Our birthing manikin has a thin, soft belly cover over a large opening in its trunk. We need the layer beneath it: it keeps the dome's shape under the trainees' hands, yet lets them feel a doll that is lifted against it from below.

Datum: the centreline, at a point 90 mm headward of the birth outlet; x to her left, y headward.
- The cover's inner face is a given surface, a dome about 80 mm high with its top near y = 200.
- Upright barbed pegs on the cover, 6.8 mm thick with 8 mm barbs: (±55, 130) and (±50, 280). Their length will follow your part.
- A longer 6.8 mm peg at (86, 60).
- A speaker pocket, 44.5 mm across, at (55, 50).
- The trunk's opening starts at y = -48 and is 123 mm either side at y = 115, 106 at y = 330. A moving chest plate begins at y = 347.

It comes off with the cover. 200 a year.

The pad has to hold a dome and still pass on the shape of a doll, so it should be soft, thick and already curved. A flat sheet would spring back from an 80 mm dome and wrinkle at its edge. I foam it to shape in a shut mould.

The upper face is the cover's own surface, and the lower face is the same surface set 28 mm straight down. Mould and core then part vertically, and the edges stand upright in the same direction. Measured square to the skin, the flanks come out thinner than the top.

In plan it keeps some 4 to 5 mm inside the trunk's opening along the flanks, so it lifts out with the cover, and it ends at y = 330, short of the chest plate. Five 5 mm holes stretch over the 6.8 mm pegs, and four of them close behind the barbs, so no glue is needed. A 45 mm hole clears the speaker's pocket, which lets the sound reach the skin without foam in between.

CAD program (CadQuery, mm):

```python
"""Belly pad. The wall of belly and womb: it keeps the cover's dome under the hands, and the lifted doll is felt through it."""

import math
import cadquery as cq

LEFT, RIGHT = 1, -1
SIDES = {LEFT: "left", RIGHT: "right"}
CANAL_Z, OUTLET_Y, OUTLET_LEAN = 117, -90, 16
BELLY = ((200, 0, 200), (285, 190, 150), (0, 0, 82))
BREAST = ((456, 82, 190), (72, 66, 110), (0, 9, 42))

# The trunk, a sculpted body along X
ROWS = (  # x, y0, y1, z0, z1, fullness above and below (2 is an ellipse), height of the widest line
    (-152, -192, 192, 4, 236, 1.9, 3.4, 80),
    (-40, -192, 192, -7, 206, 2.1, 3.4, 80),
    (90, -187, 187, -9, 192, 2.4, 3.4, 84),
    (250, -165, 165, -8, 196, 2.6, 3.6, 92),
    (400, -148, 148, -8, 202, 2.8, 3.6, 98),
    (480, -146, 146, -8, 204, 2.8, 3.5, 100),
    (550, -147, 147, -8, 188, 2.6, 3.4, 100),
    (614, -147, 147, -6, 176, 2.4, 3.2, 100),
)
ENDS = (110, 72)  # depth of the dome that closes each end
SWELL = (  # centre, radii, rise: swellings and hollows; those off the middle stand on both sides
    BELLY,
    ((550, 146, 100), (72, 90, 70), (0, 22, 0)),
    ((-100, 0, 0), (90, 60, 60), (0, 0, 12)),
    BREAST,
)
STEP = 11  # between sections
AROUND = 60  # points on a section
FRONT = 0.5  # how much closer they stand on the +Z side
START = -2.2  # angle at which each section starts, radians
# point, normal, blend: the form is rounded off toward that plane
SQUASH = (
    cq.Vector(OUTLET_Y, 0, CANAL_Z),
    cq.Vector(-math.cos(math.radians(OUTLET_LEAN)), 0, math.sin(math.radians(OUTLET_LEAN))),
    44,
)


def both(*spots):
    """Each spot on the left and on the right."""
    return [(side * x, *rest) for x, *rest in spots for side in SIDES]


BELLY_PAD = [(54, -28), (122, 66), (101, 330), (-101, 330), (-122, 66), (-54, -28)]
BELLY_PAD_T = 28
PAD_PEGS, PAD_HOLE = both((55, 130), (50, 280)), 5
LEAD_POST = (86, 60)
SPEAKER = (40, 5.5)
FETAL_SPEAKER_AT = (55, 50)


def through(stations, values):
    """A fair curve (natural cubic spline) through values at stations."""
    n = len(stations)
    h = [b - a for a, b in zip(stations, stations[1:])]
    up, rhs, bend = [0.0] * n, [0.0] * n, [0.0] * n
    for i in range(1, n - 1):
        pivot = 2 * (h[i - 1] + h[i]) - h[i - 1] * up[i - 1]
        up[i] = h[i] / pivot
        rhs[i] = (6 * ((values[i + 1] - values[i]) / h[i] - (values[i] - values[i - 1]) / h[i - 1]) - h[i - 1] * rhs[i - 1]) / pivot
    for i in range(n - 2, 0, -1):
        bend[i] = rhs[i] - up[i] * bend[i + 1]

    def at(x):
        i = min(max(sum(station <= x for station in stations) - 1, 0), n - 2)
        b = (x - stations[i]) / h[i]
        a = 1 - b
        return a * values[i] + b * values[i + 1] + ((a**3 - a) * bend[i] + (b**3 - b) * bend[i + 1]) * h[i] ** 2 / 6

    return at


def surface():
    """The form's point at s along it and angle t round it, and the whole of s."""
    curves = [through([r[0] for r in ROWS], [r[k] for r in ROWS]) for k in range(1, 8)]
    first, last = ROWS[0][0] + ENDS[0], ROWS[-1][0] - ENDS[1]
    arcs = [(depth + (r[4] - r[3]) / 2) * math.pi / 4 for depth, r in zip(ENDS, (ROWS[0], ROWS[-1]))]
    length = last - first + sum(arcs)
    swell = [
        ((x, side * y, z), radii, cq.Vector(u, side * v, w))
        for (x, y, z), radii, (u, v, w) in SWELL
        for side in ((1, -1) if y else (1,))
    ]

    def point(s, t):
        x, full = first + s - arcs[0], 1
        if s < arcs[0]:
            a = s / arcs[0] * math.pi / 2
            x, full = first - ENDS[0] * math.cos(a), math.sin(a)
        elif s > length - arcs[1]:
            a = (length - s) / arcs[1] * math.pi / 2
            x, full = last + ENDS[1] * math.cos(a), math.sin(a)
        y0, y1, z0, z1, above, below, mid = (curve(x) for curve in curves)
        across, up = math.cos(t), math.sin(t) * (z1 - z0) / 2
        high, n = (z1 - mid, above) if up > 0 else (mid - z0, below)
        reach = full * (abs(across) ** n + abs(up / high) ** n) ** (-1 / n)
        p = (x, (y0 + y1) / 2 + reach * across * (y1 - y0) / 2, mid + reach * up)
        out = cq.Vector(*p)
        for centre, radii, rise in swell:
            q = sum(((a - b) / r) ** 2 for a, b, r in zip(p, centre, radii))
            if q < 1:
                out += rise * ((1 - q) ** 2 * (1 + q))
        at, way, blend = SQUASH
        past = (out - at).dot(way) + 0.55 * blend
        return out - way * (0.85 * (0 if past < 0 else past**2 / (2 * blend) if past < blend else past - blend / 2))

    return point, length


def skin():
    """The form lofted through its sections."""
    point, length = surface()
    count, tip, sections = 6 * math.ceil(length / STEP / 6), min(STEP / 2, 4), []
    turns = [2 * math.pi * (j + 0.37) / AROUND + START for j in range(AROUND)]
    turns = [t + FRONT * math.cos(t) for t in turns]
    for i in range(count + 1):
        s = tip + (length - 2 * tip) * i / count
        points = [point(s, t) for t in turns]
        if i in (0, count):
            middle = sum(points, cq.Vector()) * (1 / len(points))
            way = (points[0] - middle).cross(points[AROUND // 4] - middle).normalized()
            points = [p - way * (p - middle).dot(way) for p in points]
        edge = cq.Edge.makeSpline(points, periodic=True, parameters=list(range(AROUND + 1)))
        sections.append(cq.Wire.assembleEdges([edge]))
    return cq.Solid.makeLoft(sections)


belly = cq.Workplane(obj=skin()).rotate((0, 0, 0), (0, 0, 1), 90)

plan = (
    cq.Workplane("XY", origin=(0, 0, CANAL_Z))
    .polyline(BELLY_PAD)
    .close()
    .extrude(300 - CANAL_Z)
    .edges("|Z and (<X or >X)")
    .fillet(150)
    .edges("|Z and <Y")
    .fillet(30)
    .edges("|Z and >Y")
    .fillet(40)
)
holes = (
    cq.Workplane("XY", origin=(0, 0, CANAL_Z))
    .pushPoints([*PAD_PEGS, LEAD_POST])
    .circle(PAD_HOLE / 2)
    .extrude(300 - CANAL_Z)
)
speaker = (
    cq.Workplane("XY", origin=(0, 0, CANAL_Z))
    .pushPoints([FETAL_SPEAKER_AT])
    .circle(SPEAKER[0] / 2 + 2.5)
    .extrude(300 - CANAL_Z)
)
plan = plan.cut(holes).cut(speaker)

result = belly.intersect(plan).cut(belly.translate((0, 0, -BELLY_PAD_T)))
```
